- Job: hold a motor's laminated core on its standing axle, and lead its heat there, about 30 W at most.
- Datum: the face of the axle's 18 mm collar is level 0; plus points away from the collar. Angles count from the axle's key.
- Axle seat: 17.02 diameter (p6: 17.018 to 17.029), 0 to +11, where a circlip 1 thick keeps the hub against the collar. Its round-ended key is 5 wide, 10 long, centred at +5.5, and stands 2 out.
- Core sheets: bore 34 from -7.5 to +12.5, bore 33 from -12.5 to -7.5. Each has an inward tab 2.45 wide at 270°, reaching in to radius 15.9.
- Three 1.5 mm wires come in over the plus end at about 84°, 204° and 324°, and must reach a slot in the axle at 0°, between -14 and -2.5.
- Five 0.7 mm wires cross the rim's minus end, within about 40° either side of the key, to the same slot; silicone beds them on the rim.
- Turning parts begin at ±15.
- Torque 3.2 N m; temperature up to about 110 °C.
- Needed: 20,000 a year.

Heat and three wires must both get through this part, so it is an open wheel in aluminium: a hub, three spokes and a rim just longer than the core. At this volume A380 is die-cast, with 2° of draft both ways from the hub's middle; bore, seats and ends are then turned.

The rim is turned to 33.96 and 32.96, which centres the sheets with 0.04 play. The step between them stops the small-bore sheets. A groove 2.5 wide clocks every tab.

When hot, the hub outgrows the steel axle, so the press fit isn't trusted with the torque. The key takes it: 3.2 N m at 9.5 mm is 337 N, or 34 MPa on its flat flank. The broached keyway would leave less than 1 mm of the 23.6 hub, so it lies in the root of a 9 mm wide spoke.

Three notches, 5 wide, let the wires over the rim and down the windows between the spokes.

The model, in FreeCAD:

```python
"""Carrier."""

import math
import FreeCAD as App
import Part
from FreeCAD import Vector

EDGE = 0.3
KEY_W = 5
KEYWAY_DEPTH = 2.3
HUB_BORE, HUB_D, HUB_FROM, HUB_TO = 17, 23.6, 0, 11  # H7: 0.029 tight at most, which is 100 MPa in the hub; the key carries the torque
RIM_BORE, RIM_PLAY, RIM_FROM, RIM_TO, CARRIER_DRAFT = 28.4, 0.04, -12.8, 13, 2  # the rim pilots every sheet
SPOKES, SPOKE_W, SPOKE_L, WINDOW_R = 3, 9, 10, 0.9  # the keyway lies in the root of the first
TAB_W = 2.5
TAB_ROOT = 15.8
TAB_ANGLE = 270
NOTCH_W, NOTCH_Z, NOTCH_ANGLE = 5, 10, 84  # where each phase wire crosses the rim
CORE_BORE = 34
HALL_BORE = 33
SHEET_T, SHEETS, HALL_SHEETS = 0.5, 50, 10
CORE_END = SHEETS * SHEET_T / 2
STEP_Z = -CORE_END + HALL_SHEETS * SHEET_T
HUB_Z = (HUB_FROM + HUB_TO) / 2
THIRDS = (0, 120, 240)  # one notch for each of the three wires
ORIGIN, AXIS = Vector(0, 0, 0), Vector(0, 0, 1)
PITCH = 360 / SPOKES
# where the rounded corners of a window run into the rim and the hub, from the middle of the spoke
RIM_ANGLE = math.degrees(math.asin((SPOKE_W / 2 + WINDOW_R) / (RIM_BORE / 2 - WINDOW_R)))
HUB_ANGLE = math.degrees(math.asin((SPOKE_W / 2 + WINDOW_R) / (HUB_D / 2 + WINDOW_R)))


def tan(degrees):
    return math.tan(math.radians(degrees))


def drafted(radius, way, z):
    """Radius and height of a point on a cast wall of the carrier, which leans that way from the parting in the hub's middle."""
    return radius + way * abs(z - HUB_Z) * tan(CARRIER_DRAFT), z


def polar(radius, angle, z):
    return Vector(radius * math.cos(math.radians(angle)), radius * math.sin(math.radians(angle)), z)


def turned(*points):
    """Solid of revolution about Z from the radius and height of each corner."""
    corners = [Vector(r, 0, z) for r, z in points]
    return Part.Face(Part.makePolygon(corners + corners[:1])).revolve(ORIGIN, AXIS, 360)


def turned_wall(start, end):
    """Face of revolution about Z from the radius and height of both ends."""
    return Part.makeLine(Vector(start[0], 0, start[1]), Vector(end[0], 0, end[1])).revolve(ORIGIN, AXIS, 360)


def spoke_roots(angle):
    """Sectors that take the roots of the spokes out of a wall."""
    base = Vector(0, 0, HUB_Z - SPOKE_L / 2)
    sector = Part.makeCylinder(RIM_BORE, SPOKE_L, base, AXIS, 2 * angle)
    return [sector.rotated(ORIGIN, AXIS, i * PITCH - angle) for i in range(SPOKES)]


def spoke_sides(z):
    """Edges of the first spoke at height z: hub to rim on its +Y side, then rim to hub on its -Y side."""
    side, corner = drafted(SPOKE_W / 2, -1, z)[0], drafted(WINDOW_R, 1, z)[0]
    r_out, r_in = RIM_BORE / 2 - WINDOW_R, HUB_D / 2 + WINDOW_R
    x_out, x_in = polar(r_out, RIM_ANGLE, z).x, polar(r_in, HUB_ANGLE, z).x
    return [
        Part.makeCircle(corner, polar(r_in, HUB_ANGLE, z), AXIS, 180 + HUB_ANGLE, 270),
        Part.makeLine(Vector(x_in, side, z), Vector(x_out, side, z)),
        Part.makeCircle(corner, polar(r_out, RIM_ANGLE, z), AXIS, 270, 360 + RIM_ANGLE),
        Part.makeCircle(corner, polar(r_out, -RIM_ANGLE, z), AXIS, 360 - RIM_ANGLE, 450),
        Part.makeLine(Vector(x_out, -side, z), Vector(x_in, -side, z)),
        Part.makeCircle(corner, polar(r_in, -HUB_ANGLE, z), AXIS, 90, 180 - HUB_ANGLE),
    ]


def root_arcs(radius, angle, z, split):
    """Arc across the root of the first spoke, split where the turned walls start."""
    centre = Vector(0, 0, z)
    if split:
        return [Part.makeCircle(radius, centre, AXIS, 360 - angle, 360), Part.makeCircle(radius, centre, AXIS, 0, angle)]
    return [Part.makeCircle(radius, centre, AXIS, 360 - angle, 360 + angle)]


def carrier_windows():
    """The room between hub and rim, with the windows between the spokes, as one solid."""
    faces = []
    for way, end in ((1, RIM_TO + 1), (-1, RIM_FROM - 1)):
        z = HUB_Z + way * SPOKE_L / 2

        # walls of rim and hub, and the open end
        outer_end, inner_end = drafted(RIM_BORE / 2, 1, end), drafted(HUB_D / 2, -1, end)
        faces += turned_wall((RIM_BORE / 2, HUB_Z), outer_end).cut(spoke_roots(RIM_ANGLE)).Faces
        faces += turned_wall((HUB_D / 2, HUB_Z), inner_end).cut(spoke_roots(HUB_ANGLE)).Faces
        faces += turned_wall(inner_end, outer_end).Faces

        # sides of the spokes
        sides = spoke_sides(z)
        walls = []
        for near, far in zip(spoke_sides(HUB_Z), sides):
            walls += Part.makeLoft([Part.Wire([near]), Part.Wire([far])], False, True).Faces

        outer, inner = drafted(RIM_BORE / 2, 1, z)[0], drafted(HUB_D / 2, -1, z)[0]
        for i in range(SPOKES):
            rim = root_arcs(outer, RIM_ANGLE, z, i == 0)
            hub = root_arcs(inner, HUB_ANGLE, z, i == 0)
            top = Part.Face(Part.Wire(sides[:3] + rim[::-1] + sides[3:] + hub))
            faces += [f.rotated(ORIGIN, AXIS, i * PITCH) for f in walls + [top]]
    room = Part.makeCompound(faces)
    room.sewShape()
    return Part.makeSolid(room.Shells[0])


def carrier_outside():
    """Radius and height of each corner of the two seats for the core, from the minus end."""
    hall, main = (HALL_BORE - RIM_PLAY) / 2, (CORE_BORE - RIM_PLAY) / 2
    return [(hall - EDGE, RIM_FROM), (hall, RIM_FROM + EDGE), (hall, STEP_Z), (main, STEP_Z), (main, RIM_TO - 0.4), (main - 0.4, RIM_TO)]


mouth, bore, hub = drafted(RIM_BORE / 2, 1, RIM_FROM)[0], HUB_BORE / 2, HUB_D / 2 + 0.5
carrier = turned(
    (hub, HUB_FROM), (mouth - 1, RIM_FROM + 1.5), (mouth + 0.5, RIM_FROM), *carrier_outside(), (hub, RIM_TO),
    (hub, HUB_TO), (bore, HUB_TO), (bore, HUB_FROM + EDGE), (bore + EDGE, HUB_FROM))
carrier = carrier.cut(carrier_windows())

keyway = Part.makeBox(bore + KEYWAY_DEPTH, KEY_W, 2 * RIM_TO, Vector(0, -KEY_W / 2, -RIM_TO))
tab = Part.makeBox(TAB_W, TAB_W, 3 * RIM_TO, Vector(TAB_ROOT, -TAB_W / 2, -1.5 * RIM_TO))
notch = Part.makeBox(NOTCH_W, NOTCH_W, NOTCH_W, Vector(RIM_BORE / 2 - 0.5, -NOTCH_W / 2, NOTCH_Z))
cuts = [keyway, tab.rotated(ORIGIN, AXIS, TAB_ANGLE)]
cuts += [notch.rotated(ORIGIN, AXIS, NOTCH_ANGLE + third) for third in THIRDS]

result = carrier.cut(cuts).removeSplitter()
Part.show(result)
```
